Flat floor plate of a 55 kg robot, 600 a year. Origin at its centre, x right, y forward, mm.
- Above, on M6 screws: pillars (±150, ±115), spigots 7.8; wheel-guide posts (±138, ±46), spigots 7.96, which must stand parallel.
- Keep clear: wheels reach in to x ±158 over y ±85; slides and axles to x ±119 over y ±25; a battery 150 × 205 through the middle, its plug 8 proud at the rear.
- Below: castors (±126, ±151), four M5 at ±19 each; rollers on M5 screws from above, x ±42 and ±74, y 197 and −180.
- M4: (±92; 0, ±38, ±62), (±88, −190), (0, 198), (±88, 190), (±178, ±103), (−76 and −14, −150), (17 and 73, −146), (±43, 136), (109 and 145, −86), (±30, 169).
- Passages: 14 at (0, 169), 20 at (−116, 86). For a sensor's neck: thread M12 × 1 at (0, −177).

Up to 280 N per castor. Room: 450 × 435, 475 across corners.

Everything here lies in one plane, so a single laser-cut blank does it, with no bends or welds. I take 5 mm S235: an M5 castor screw then gets 5 mm of thread in the plate itself, and needs no nut above. Powder coat protects it near the floor. The threads, the spigot holes and the seats round them are masked first: a coat of 0.06 to 0.1 mm would narrow a hole by 0.12 to 0.2 mm, and the guide posts have only 0.04 mm of play.

The outline is 416 × 412 mm with 146 mm corners. That follows the round covers and still leaves about 6 mm of metal outside the outermost castor thread. The battery opening is 154 × 219 mm, shifted 4 mm rearward to let the plug through. Between it and each slide notch, cut 3 mm clear, a strip 39 mm wide remains, the narrowest link between front and rear.

Pillar spigots only need locating, so their 8 mm holes have 0.2 mm of play. The four guide-post holes are reamed to 8 mm for 0.04 mm, because the posts must stay parallel for the slides to run. A small lead-in on their upper edge helps the spigots enter.

CAD program (FreeCAD, mm):

```python
"""Base plate."""

import math
import FreeCAD as App
import Part
from FreeCAD import Vector

CLEAR = {3: 3.4, 4: 4.5, 5: 5.5, 6: 6.6, 12: 12.4, 22: 22.4}


def four(x, y, cx=0, cy=0):
    return [(cx + x, cy + y), (cx - x, cy + y), (cx - x, cy - y), (cx + x, cy - y)]


def pair(x, y, cx=0):
    return [(cx + x, y), (cx - x, y)]


GUIDE_X = 138
GUIDE_Y = 46
JAW_L = 50
CASTORS = four(126, 151)
CASTOR_HOLE = 19
ROLLER_X = 58
ROLLER_FRONT = 202
ROLLER_REAR = -175
ROLLER_OFFSET = 5
ROLLER_HOLE = 16
ROLLER_SPOTS = pair(ROLLER_X, ROLLER_FRONT) + pair(ROLLER_X, ROLLER_REAR)
ROLLER_SCREWS = [q for x, y in ROLLER_SPOTS for q in pair(ROLLER_HOLE, y - ROLLER_OFFSET, x)]
BASE_PLATE_T = 5
BASE_PLATE = (416, 412, 146)
BASE_PILLARS = four(150, 115)
GUIDES = four(GUIDE_X, GUIDE_Y)
SPIGOT_HOLE = 8
LEAD_IN = 0.3
BATTERY = (150, 205, 106)
FRAME_FEET = four(92, 38)
CRADLE_FEET = four(92, 62) + pair(92, 0)
CONTACTOR_AT, CONTACTOR_EAR = (-45, -150), 31
FUSE_AT = (45, -146)
FUSE_EAR = 28
DIODE_AT = (127, -86)
DIODE_EAR = 18
SMALL_CONVERTER_AT, SMALL_CONVERTER_EAR = (0, 136), 43
DOCK_AT = (0, 169)
DOCK_EAR = 30
REAR_DROP_AT = (0, -177)
TRAY_SCREWS = pair(88, -190)
WHEEL_SLOT = (156, 209, 91)
CARRIER_SCREWS = [(0, 198)] + pair(88, 190) + four(178, 103)
SPILL_OUT = (-116, 86)
SPILL_HOLE = 20


def figure(points):
    """A closed outline, as thick as the plate; the third number rounds that corner."""
    arcs = []
    for i, (x, y, r) in enumerate(points):
        corner = Vector(x, y, 0)
        back = (Vector(*points[i - 1][:2], 0) - corner).normalize()
        ahead = (Vector(*points[(i + 1) % len(points)][:2], 0) - corner).normalize()
        half = back.getAngle(ahead) / 2
        reach = r / math.tan(half)
        middle = (back + ahead).normalize() * (r / math.sin(half) - r)
        arcs.append((corner + back * reach, corner + middle, corner + ahead * reach))
    edges = []
    for i, arc in enumerate(arcs):
        edges.append(Part.Arc(*arc).toShape())
        edges.append(Part.LineSegment(arc[2], arcs[(i + 1) % len(arcs)][0]).toShape())
    return Part.Face(Part.Wire(edges)).extrude(Vector(0, 0, BASE_PLATE_T))


def oblong(length, width, radius, at=(0, 0)):
    return figure([(x, y, radius) for x, y in four(length / 2, width / 2, *at)])


def holes(spots, d):
    return [Part.makeCylinder(d / 2, BASE_PLATE_T, Vector(x, y, 0)) for x, y in spots]


DOWN = Vector(0, 0, -1)


def ears(at, reach):
    return pair(reach, at[1], at[0])


def guide_lead_ins(z, way):
    r = SPIGOT_HOLE / 2 + LEAD_IN
    return [Part.makeCone(r, r - 2 * LEAD_IN, 2 * LEAD_IN, Vector(*at, z), way) for at in GUIDES]


def base_unit_holes():
    return ears(CONTACTOR_AT, CONTACTOR_EAR) + ears(FUSE_AT, FUSE_EAR) + ears(SMALL_CONVERTER_AT, SMALL_CONVERTER_EAR) + ears(DIODE_AT, DIODE_EAR)


x0, _, y = WHEEL_SLOT
jaw = JAW_L / 2 + 3
plate = oblong(*BASE_PLATE)
cuts = []
for side in (1, -1):
    cuts.append(figure([(side * u, side * v, 4) for u, v in ((240, y), (x0, y), (x0, jaw), (116, jaw), (116, -jaw), (x0, -jaw), (x0, -y), (240, -y))]))
cuts += holes(BASE_PILLARS + GUIDES, SPIGOT_HOLE)
cuts.append(oblong(BATTERY[0] + 4, BATTERY[1] + 14, 4, (0, -4)))
cuts += holes([q for at in CASTORS for q in four(CASTOR_HOLE, CASTOR_HOLE, *at)], 5)
cuts += holes(FRAME_FEET + CRADLE_FEET + TRAY_SCREWS + CARRIER_SCREWS + base_unit_holes() + ears(DOCK_AT, DOCK_EAR), 4)
cuts += holes(ROLLER_SCREWS, CLEAR[5])
cuts += holes([REAR_DROP_AT], 12)
cuts += holes([DOCK_AT], 14)
cuts += holes([SPILL_OUT], SPILL_HOLE)
plate = plate.cut(cuts)
plate = plate.cut(guide_lead_ins(BASE_PLATE_T, DOWN))

result = plate
Part.show(result)
```
